- Job: cover the electronics at the front of a floor-standing saw, below its keypad shelf. Some of them run on 200 V, and their box is open to the front. Service staff pull it off forward by hand.
- Datum: cabinet's middle x = 0, positive to the right as seen from the front; magnets' mounting plane y = 0, forward positive; floor z = 0.
- Magnets: four of 60 N, 20 wide, 45 high, faces at y = 18.5, centres at x ±215, z 179 and 709. The upper two stand on brackets 22 wide, whose faces at y = 0 reach up to z 738.
- A switch plunger at x 215, z 519 must stay pressed to y = 18.5.
- A 6 mm cable hangs straight down at x 180, y 10, from the shelf's underside at z 738, through a bush 12 in diameter that reaches down to z 734.5. Both stay in place when the panel goes.
- Room: x ±250, y −1 to 25, z 30 to 738.
- Load: own weight. Indoor, dry, wiped down.
- 200 a year.

Magnets and a plunger call for a flat steel face at y = 18.5, and the cable calls for a way out that is open to the rear.

The panel is a tray of 1.5 mm DC01, 496 × 688 × 20 mm, laser cut, folded on four sides and powder coated. Its top flange sits on the two upper magnets, which carry its 4.5 kg; the magnets then only hold it back.

A notch 16 mm wide and 14 mm deep is cut in the top flange at x = 180. It leaves 2 mm in front of the cable and 5 mm at each side. As it is open at the flange's rear edge, the panel pulls forward without unplugging the cable. The top stands 5 mm below the shelf, but only 1.5 mm below the cable's bush, which laps the flange by 1 mm in front of the notch. So it can be lifted off the magnets by 1.5 mm at most.

The top flange is 19 mm deep, 1 mm less than the other three, and so ends 1 mm in front of the upper magnets' brackets. At 20 mm it would have no gap to them, and folded slightly too deep, it would hold the panel off the magnets.

The panel is coated and hangs on magnets, so without an earth a loose 200 V wire could make it live. An M5 stud, 12 mm long, is therefore welded to its inner face at x = 0, z = 120, and kept free of powder. It takes an earth lead from the electronics' box, which is itself earthed. The lead is 0.5 m long and has a plug-in connector, so the panel can be set down in front of the saw before the lead is unplugged; it is plugged in again before the panel goes back. The lead, and an M5 earth stud for it on the box's floor, just inside the open front, are asked of the box's designer.

The part in FreeCAD (millimetres):

```python
"""Front panel. The notch in the top flange passes the keypad's cable.

Here y runs to the rear, and the magnets' mounting plane lies at y = -281; x and z are as in the brief.
"""

import FreeCAD as App
import Part
from FreeCAD import Vector
import math

X, Y, Z = Vector(1, 0, 0), Vector(0, 1, 0), Vector(0, 0, 1)
front = -280
skin = 1.5
panel_foot = 45
front_panel_depth, front_panel_top = 20, 733
case_half = 248
keypad_way = (180, -291)
bracket_gap = 1  # from the top flange to the upper magnets' brackets
earth_stud_d, earth_stud_l = 5, 12
earth_stud_x, earth_stud_z = 0, 120


def flange(a, b, out, up, leg, t, inset):
    """Folds a sheet that runs toward out by a right angle toward up. a and b are the ends of the sharp outer corner; the bend stops inset short of them."""
    length = (b - a).Length
    along = (b - a) * (1 / length)

    def at(u, v):
        return a + out * u + up * v

    def on_arc(radius):
        d = radius * math.sqrt(0.5)
        return at(-2 * t + d, 2 * t - d)

    # The inside radius is t
    bend = Part.Face(Part.Wire([
        Part.Arc(at(-2 * t, 0), on_arc(2 * t), at(0, 2 * t)).toShape(),
        Part.LineSegment(at(0, 2 * t), at(-t, 2 * t)).toShape(),
        Part.Arc(at(-t, 2 * t), on_arc(t), at(-2 * t, t)).toShape(),
        Part.LineSegment(at(-2 * t, t), at(-2 * t, 0)).toShape(),
    ]))
    bend.translate(along * inset)
    wall = Part.Face(Part.makePolygon([at(-t, 2 * t), at(0, 2 * t), at(0, leg), at(-t, leg), at(-t, 2 * t)]))
    return [bend.extrude(along * (length - 2 * inset)), wall.extrude(along * length)]


def tray(x, y, z, t, setback):
    """A sheet that fills a box and is open toward Y, with a flange on each of the four sides. The flanges at the ends of X lap over those at the ends of Z. The top flange ends short of the box by the setback."""
    gap = 0.2
    leg = y[1] - y[0]
    short = t + gap
    floor = Part.makeBox(x[1] - x[0] - 4 * t, t, z[1] - z[0] - 4 * t,
                         Vector(x[0] + 2 * t, y[0], z[0] + 2 * t))
    parts = []
    for end, out in ((x[1], X), (x[0], -X)):
        parts += flange(Vector(end, y[0], z[0]), Vector(end, y[0], z[1]), out, Y, leg, t, 2 * t)
    for end, out, reach in ((z[1], Z, leg - setback), (z[0], -Z, leg)):
        parts += flange(Vector(x[0] + short, y[0], end), Vector(x[1] - short, y[0], end),
                        out, Y, reach, t, 2 * t - short)
    return floor.multiFuse(parts).removeSplitter()


panel = tray((-case_half, case_half), (front - 1 - front_panel_depth, front - 1), (panel_foot, front_panel_top), skin, bracket_gap)

notch = Part.makeBox(16, front + 5 - (keypad_way[1] - 5), skin,
                     Vector(keypad_way[0] - 16 / 2, keypad_way[1] - 5, front_panel_top - skin))
notch = notch.makeFillet(4, [e for e in notch.Edges if e.BoundBox.ZLength > skin / 2])

# M5, welded to the inner face and kept free of powder; its thread is drawn plain
earth_stud = Part.makeCylinder(earth_stud_d / 2, earth_stud_l,
                               Vector(earth_stud_x, front - 1 - front_panel_depth + skin, earth_stud_z), Y)

result = panel.cut(notch).fuse(earth_stud).removeSplitter()
Part.show(result)
```
